We need the upper housing of a small servo: it covers the gears, holds their upper ends and mounts the servo. Millimetres from the servo's base (z=0) and centre.
- Middle housing: seam z=16.4, 35.7×14.7, with 1 mm lips entering. Four 1.6 thread-forming screws on 32.2×11.2 reach z=22.8.
- Mounting face z=19.7, four rubber bushes, neck 4.2, on 43×7.4.
- Output, x=5.9: bearing 6×10×2.5 from z=26, 150 N; above it an O-ring 6×0.8 on a ⌀5.99 shaft; wheel ⌀12.5 below z=22.45. A lug on it, 3 wide, radius 6, z=22.45 to 25.6, must stop at ±95° from +x, 81 N.
- Pins: ⌀1.5, x=-2.35, top z=28.6; ⌀1.2, x=-8.5, top z=28.5, pushed toward -x. Each axis lies within a circle 0.11 wide. Their gears end at z=25.65 and need 0.2 end play.
- Label 7.4×11.4×0.1 on top, x=-7.5.
- A horn turns above z=31.

Outdoor use; 100,000 a year.

One moulding in PA6-GF30 does all this, with 0.9 mm side walls and half a degree of draft. It parts at the tabs' underside, and the core pulls straight out. For that, the lower end of the hollow under the crown lies at x=-14.2, 0.08 mm clear of the two screw posts at the -x end; at x=-14.5, where the crown's top ends, it would cut 0.22 mm into them. The bearing seat's lead-in is 0.1 mm a side, since 0.2 mm would cut 0.08 mm into the stop posts' inner corners.

- The tabs are 2.4 mm thick and span 49 mm. A 2.5 mm slot opens each 4.2 mm hole to the end, so a bush can be pushed in.
- The bearing seat is ⌀9.97, a 0.03 mm press. Above it a ⌀7.28 pocket leaves the 0.8 mm O-ring 0.645 mm, a squeeze of a fifth.
- Pin bosses end at z = 25.85, which gives the end play. A rib ties them to the bearing housing.
- The ⌀1.2 pin gets a slot 0.11 mm longer toward the middle pin. The teeth push the pin against the outer end, which lies on the true axis, so the slot takes up position error without spreading the gears.
- Two posts meet the lug over about 1.2 × 2.75 mm: 81 / 3.3 = 25 MPa.
- Screw pilots are ⌀1.35, with a wider lead-in for the first 2 mm.
- A 0.3 mm recess protects the label's edge.

The part in CadQuery (millimetres):

```python
"""Top case."""

import math
import cadquery as cq

CASE_L, CASE_W, CORNER_R = 36, 15, 1
DRAFT, WALL, TOP_WALL, RIB = 0.5, 1, 0.9, 0.8
LOWER_SEAM, UPPER_SEAM = 1.6, 16.4
TAB_Z, TAB_T, TAB_SPAN, TAB_R, TAB_BLEND = 19.7, 2.4, 49, 0.8, 0.4
TAB_PITCH, TAB_HOLE, TAB_SLOT = (43, 7.4), 4.2, 2.5
SHOULDER = [(-18, 25.9), (-10.3, 28), (-9.5, 29), (9.4, 29), (18, 25.9)]  # x, z of the side walls' upper edge
CROWN_X, CROWN_W, CROWN_Z = (-14.5, 13.4), 13.2, 29.5
CROWN_H, CROWN_END_SLOPE, CROWN_SIDE_SLOPE = 4, 28, 2
CROWN_ROOM_X = (-14.2, 13.4)  # lower end of the hollow under the crown; it clears the screw posts, so that the core can be pulled
CASE_H, BOSS_D, SHAFT_HOLE, BLEND = 29.9, 12.4, 6.2, 0.25
FRAME_X, FRAME_L, FRAME_RIM, FRAME_DEPTH = -7.5, 8.8, 0.5, 0.3
SCREW_PITCH = (32.2, 11.2)
SCREW_HOLE = 1.8
SCREW_PILOT = 1.35
POST_R = 1.75
PILOT_DEPTH = 7.2
PILOT_LEAD = 2
LEAD_IN = 0.3
CEILING, HOUSING_Z, ROOF_T = 28.3, 26, 1
FINE, COARSE = 0.3, 0.4  # modules; the fine one is the finest hob's
# Gears: module, teeth, shift
PINION_2, WHEEL_3 = (FINE, 8, 0.35), (FINE, 33, -0.35)
PINION_3, OUTPUT_WHEEL = (COARSE, 11, 0.55), (COARSE, 30, -0.42)
EDGE = 0.1
SLIP = 0.01
NYLON_PRESS = 0.03
MIDDLE_PIN_D, MIDDLE_PIN_L, MIDDLE_PIN_Z = 1.5, 16, 12.6
SECOND_PIN_D, SECOND_PIN_L, SECOND_PIN_Z = 1.2, 10, 18.5
CENTRE_ZONE = 0.11  # each axis lies within a circle so wide, and the second pin's upper hole is a slot so much longer toward the middle pin
END_PLAY, PIN_BOSS_D = 0.2, 3.5  # a gear that floats up by the end play meets the pins' bosses
GEAR_1_Z = 16.55
PINION_1_L = 3.55
PINION_3_Z = GEAR_1_Z + PINION_1_L
PINION_3_L = 5.55


def centres(a, b):
    (module, teeth_a, shift_a), (_, teeth_b, shift_b) = a, b
    return module * ((teeth_a + teeth_b) / 2 + shift_a + shift_b)


OUTPUT_X = 5.9
MIDDLE_X = OUTPUT_X - centres(PINION_3, OUTPUT_WHEEL)
SECOND_X = MIDDLE_X - centres(PINION_2, WHEEL_3)
UPPER_BEARING, UPPER_BEARING_Z = (6, 10, 2.5), HOUSING_Z  # MR106: bore, outside, width
SEAL_POCKET_D = 7.28
SEAL_POCKET_TOP = 29.45
STOP_W = 3
STOP_ANGLE = 95
STOP_POST_L, STOP_POST_R, STOP_POST_Z = 2.4, 4.85, 22.85
CORNERS = [(i * SCREW_PITCH[0] / 2, j * SCREW_PITCH[1] / 2) for i in (-1, 1) for j in (-1, 1)]
GEAR_TOP = PINION_3_Z + PINION_3_L


def lean(height, angle=DRAFT):
    return height * math.tan(math.radians(angle))


SEAM_L, SEAM_W = (size - 2 * lean(UPPER_SEAM - LOWER_SEAM) for size in (CASE_L, CASE_W))
TOP_L, TOP_W = (size + 2 * lean(TAB_Z - UPPER_SEAM) for size in (SEAM_L, SEAM_W))


def rounded_block(length, width, r, height, place, taper=DRAFT):
    """A block with rounded corners, drawn from its place up or down by the height."""
    plan = cq.Sketch().rect(length, width).vertices().fillet(r)
    return cq.Workplane(origin=place).placeSketch(plan).extrude(height, taper=taper)


def below(edge):
    """All that lies below an edge given by its x, z points."""
    points = [(edge[0][0], 0), (edge[-1][0], 0), *edge[::-1]]
    return cq.Workplane("XZ").polyline(points).close().extrude(CASE_W, both=True)


def drafted(places, d, z0, z1, angle=DRAFT):
    """Round bosses or core pins, d across at z0 and narrowing toward z1."""
    way, height = cq.Vector(0, 0, math.copysign(1, z1 - z0)), abs(z1 - z0)
    return cq.Workplane().newObject(
        [cq.Solid.makeCone(d / 2, d / 2 - lean(height, angle), height, cq.Vector(x, y, z0), way) for x, y in places]
    )


def top_room():
    """The hollow of the top case: its ceiling follows the shoulders, and the crown is cored out above it."""
    height = CEILING - UPPER_SEAM
    room = (
        cq.Workplane(origin=(0, 0, UPPER_SEAM))
        .rect(SEAM_L - 2 * TOP_WALL, SEAM_W - 2 * TOP_WALL)
        .extrude(height, taper=DRAFT)
    )
    # The four screw posts
    for x, y in CORNERS:
        place = (x + math.copysign(POST_R, x), y + math.copysign(POST_R, y), UPPER_SEAM)
        room = room.cut(rounded_block(4 * POST_R, 4 * POST_R, POST_R, height, place, -DRAFT))
    room = room.intersect(below([(x, min(z - ROOF_T, CEILING)) for x, z in SHOULDER]))
    low_x, high_x = sum(CROWN_ROOM_X) / 2, sum(CROWN_X) / 2
    crown_room = (
        cq.Workplane(origin=(low_x, 0, CEILING - CROWN_H))
        .rect(CROWN_ROOM_X[1] - CROWN_ROOM_X[0], CROWN_W - 2 * ROOF_T + 2 * lean(CROWN_H, CROWN_SIDE_SLOPE))
        .workplane(offset=CROWN_H)
        .center(high_x - low_x, 0)
        .rect(CROWN_X[1] - CROWN_X[0] - 2 * ROOF_T, CROWN_W - 2 * ROOF_T)
        .loft()
    )
    return room.union(crown_room)


bore, outside, width = UPPER_BEARING
seat_r, seat_top, boss_z = (outside - NYLON_PRESS) / 2, UPPER_BEARING_Z + width, GEAR_TOP + END_PLAY
pins = [(MIDDLE_X, MIDDLE_PIN_D + SLIP, MIDDLE_PIN_Z + MIDDLE_PIN_L), (SECOND_X, SECOND_PIN_D + SLIP, SECOND_PIN_Z + SECOND_PIN_L)]

# Walls and shoulders
case = (
    rounded_block(TOP_L, TOP_W, 0.6, CASE_H - TAB_Z, (0, 0, TAB_Z))
    .intersect(below(SHOULDER))
    .edges()
    .filter(lambda e: e.BoundingBox().zmin > TAB_Z + 1 and (abs(e.Center().y) > 1 or abs(e.Center().x) > CASE_L / 2 - 1))
    .fillet(BLEND)
)
case = case.union(rounded_block(TOP_L, TOP_W, CORNER_R, UPPER_SEAM - TAB_Z, (0, 0, TAB_Z)))

# Mounting tabs
case = (
    case.union(rounded_block(TAB_SPAN, TOP_W, TAB_R, TAB_T, (0, 0, TAB_Z)))
    .cut(cq.Workplane(origin=(0, 0, TAB_Z)).rarray(*TAB_PITCH, 2, 2).circle(TAB_HOLE / 2).extrude(TAB_T))
    .cut(
        cq.Workplane(origin=(0, 0, TAB_Z))
        .rarray(TAB_SPAN, TAB_PITCH[1], 2, 2)
        .rect(TAB_SPAN - TAB_PITCH[0], TAB_SLOT)
        .extrude(TAB_T)
    )
    .edges()
    .filter(
        lambda e: abs(e.Center().x) > TAB_SPAN / 2 - EDGE
        and abs(e.Center().y) < TOP_W / 2 - 2 * TAB_R
        and e.BoundingBox().zlen > 1
    )
    .fillet(BLEND)
)
root_x, root_z = TOP_L / 2 - lean(TAB_T + TAB_BLEND), TAB_Z + TAB_T
arc_mid = TAB_BLEND * (1 - math.sqrt(0.5))
case = case.union(
    cq.Workplane("XZ")
    .moveTo(-root_x - TAB_BLEND, root_z)
    .lineTo(root_x + TAB_BLEND, root_z)
    .threePointArc((root_x + arc_mid, root_z + arc_mid), (root_x, root_z + TAB_BLEND))
    .lineTo(-root_x, root_z + TAB_BLEND)
    .threePointArc((-root_x - arc_mid, root_z + arc_mid), (-root_x - TAB_BLEND, root_z))
    .close()
    .extrude(TOP_W / 2 - TAB_R, both=True)
)

# Crown, shaft boss and the label's frame
crown_l = CROWN_X[1] - CROWN_X[0]
crown = (
    cq.Workplane(origin=(sum(CROWN_X) / 2, 0, CROWN_Z - CROWN_H))
    .rect(crown_l + 2 * lean(CROWN_H, CROWN_END_SLOPE), CROWN_W + 2 * lean(CROWN_H, CROWN_SIDE_SLOPE))
    .workplane(offset=CROWN_H)
    .rect(crown_l, CROWN_W)
    .loft()
    .edges()
    .filter(lambda e: e.Center().z > CROWN_Z - CROWN_H + EDGE)
    .fillet(BLEND / 2)
)
frame = (
    cq.Workplane(origin=(FRAME_X, 0, CROWN_Z - BLEND))
    .rect(FRAME_L, CROWN_W)
    .extrude(CASE_H - CROWN_Z + BLEND, taper=CROWN_SIDE_SLOPE)
    .faces(">Z")
    .edges()
    .fillet(BLEND / 2)
)
boss = drafted([(OUTPUT_X, 0)], BOSS_D, CROWN_Z, CASE_H, CROWN_SIDE_SLOPE).faces(">Z").edges().fillet(BLEND)
case = (
    case.union(crown)
    .union(frame)
    .union(boss)
    .cut(rounded_block(FRAME_L - 2 * FRAME_RIM, CROWN_W - 2 * FRAME_RIM, 0.4, -FRAME_DEPTH, (FRAME_X, 0, CASE_H), 0))
)

# Hollow, with the bearing's housing and the pins' bosses on one rib
case = (
    case.cut(top_room())
    .union(drafted([(OUTPUT_X, 0)], outside + 2 * RIB, CEILING, HOUSING_Z))
    .union(cq.Workplane(origin=(OUTPUT_X, 0, CEILING)).rect(7, CROWN_W).extrude(HOUSING_Z - CEILING))
    .union(drafted([(MIDDLE_X, 0), (SECOND_X, 0)], PIN_BOSS_D, CEILING, boss_z))
)
rib_end = OUTPUT_X - outside / 2
for x, rib_w in ((SECOND_X, WALL), (MIDDLE_X, PIN_BOSS_D - RIB)):
    case = case.union(
        cq.Workplane(origin=((x + rib_end) / 2, 0, CEILING)).rect(rib_end - x, rib_w).extrude(HOUSING_Z - CEILING)
    )

# Two posts stop the output's lug
for side in (-1, 1):
    post = (
        cq.Workplane(origin=(STOP_POST_R + 3 / 2, side * (STOP_W + STOP_POST_L) / 2, CEILING))
        .rect(3, STOP_POST_L)
        .extrude(STOP_POST_Z - CEILING, taper=DRAFT)
        .rotate((0, 0, 0), (0, 0, 1), side * STOP_ANGLE)
        .translate((OUTPUT_X, 0, 0))
        .intersect(cq.Workplane().box(CASE_L, CROWN_W, 2 * CASE_H))
    )
    case = case.union(post)

# Seats of bearing, O-ring, pins and case screws; the bearing's lead-in stays inside the stop posts' corners, so that the core can be pulled
case = case.cut(
    cq.Workplane("XZ", origin=(OUTPUT_X, 0, 0))
    .polyline([
        (0, HOUSING_Z), (seat_r + EDGE, HOUSING_Z), (seat_r, HOUSING_Z + LEAD_IN), (seat_r, seat_top),
        (SEAL_POCKET_D / 2 + EDGE, seat_top), (SEAL_POCKET_D / 2, seat_top + EDGE), (SEAL_POCKET_D / 2, SEAL_POCKET_TOP),
        (SHAFT_HOLE / 2, SEAL_POCKET_TOP), (SHAFT_HOLE / 2, CASE_H), (0, CASE_H)])
    .close()
    .revolve(360, (0, 0, 0), (0, 1, 0))
)
for x, d, top in pins:
    case = case.cut(cq.Workplane(origin=(x, 0, boss_z)).circle(d / 2).extrude(top + END_PLAY - boss_z))
    case = case.cut(drafted([(x, 0)], d + 2 * LEAD_IN, boss_z, boss_z + LEAD_IN, 45))
# The teeth push the second pin against its slot's outer end, which lies on the gear's axis
case = case.cut(
    cq.Workplane(origin=(SECOND_X + CENTRE_ZONE / 2, 0, boss_z))
    .slot2D(CENTRE_ZONE + SECOND_PIN_D + SLIP, SECOND_PIN_D + SLIP)
    .extrude(SECOND_PIN_Z + SECOND_PIN_L + END_PLAY - boss_z)
)
case = case.cut(drafted(CORNERS, SCREW_HOLE, UPPER_SEAM, UPPER_SEAM + PILOT_LEAD))
case = case.cut(
    cq.Workplane(origin=(0, 0, UPPER_SEAM)).pushPoints(CORNERS).circle(SCREW_PILOT / 2).extrude(PILOT_DEPTH)
)

result = case
```
